An air piston is built from two identical discs, back to back on a rod, 10,000 discs a year. Design the disc; its outer face is the datum.

- Cylinder bore: 40 mm. The disc must not touch it.
- Rod: a 9 mm seat with a 12 mm shoulder, whose fillet is 0.2 mm. A nut clamps the stack with 10 kN.
- Each disc carries one cup seal, 40 × 32 × 3.25, and seals to the rod with a 9 × 1.5 O-ring.
- Between the discs lie a 2.7 mm thick hub, 25.8 mm across, and a ring magnet 34 × 26 × 2.5, magnetised along the axis. Its field has to reach switches outside the cylinder.
- A guide ring, 36 mm bore and 4.5 mm wide, straddles magnet and discs.
- The outer face lands on a 35 mm rubber pad with up to 4.4 kN.

The disc should lead the magnet's field outwards, so it is steel. Steel also bears the clamp at the rod's shoulder, 10 kN on about 40 mm² or 250 MPa. Free-cutting 11SMnPb30 is turned with all its seats in one chucking, which keeps seal and bore concentric, then zinc plated.

At 39.4 mm across it stays 0.3 mm off the bore when centred. From the outer face come a 1.5 mm rim that meets the pad, a 3.5 mm groove of 32 mm root for the cup seal, and a 1 mm land that backs it. Last is a step 35.9 mm across and 1 mm long. Two steps and the hub make 4.7 mm, which gives the guide ring 0.2 mm of play.

The O-ring sits in a pocket 11.4 mm across and 2 mm deep, squeezed by about a fifth. A 0.3 mm chamfer on the bore clears the shoulder's fillet.

The part in CadQuery (millimetres):

```python
"""Piston disc. One of two steel discs: it carries a cup seal and leads the magnet's field out to the switches outside the cylinder."""

import cadquery as cq

EDGE = 0.3  # broken edges and small lead-ins
LEAD_IN = 0.5
PISTON_BORE = 9
DISC_D, DISC_RIM, LAND = 39.4, 1.5, 1  # the rim meets the pad, the land backs the seal
CUP_ROOT_D = 32
CUP_GROOVE = 3.5
STEP_D, STEP = 35.9, 1  # carries the guide ring
DISC_POCKET_D = 11.4  # for the O-ring 9 x 1.5
CORD_GROOVE = 2
DISC_T = DISC_RIM + CUP_GROOVE + LAND + STEP

cup_groove = (
    cq.Workplane("XY", origin=(0, 0, DISC_RIM))
    .circle(DISC_D / 2)
    .circle(CUP_ROOT_D / 2)
    .extrude(CUP_GROOVE)
)

disc = (
    cq.Workplane("XY")
    .circle(DISC_D / 2)
    .extrude(DISC_T - STEP)
    .faces("|Z")
    .edges()
    .chamfer(EDGE)
    .faces(">Z")
    .workplane()
    .circle(STEP_D / 2)
    .extrude(STEP)
    .faces(">Z")
    .edges()
    .chamfer(EDGE)
    .cut(cup_groove)
)

disc = (
    disc.faces(">Z")
    .workplane()
    .cboreHole(PISTON_BORE, DISC_POCKET_D, CORD_GROOVE)
    .faces(">Z")
    .edges(cq.selectors.RadiusNthSelector(0))
    .chamfer(LEAD_IN)
    .faces("<Z")
    .edges(cq.selectors.RadiusNthSelector(0))
    .chamfer(EDGE)
)

result = disc
```
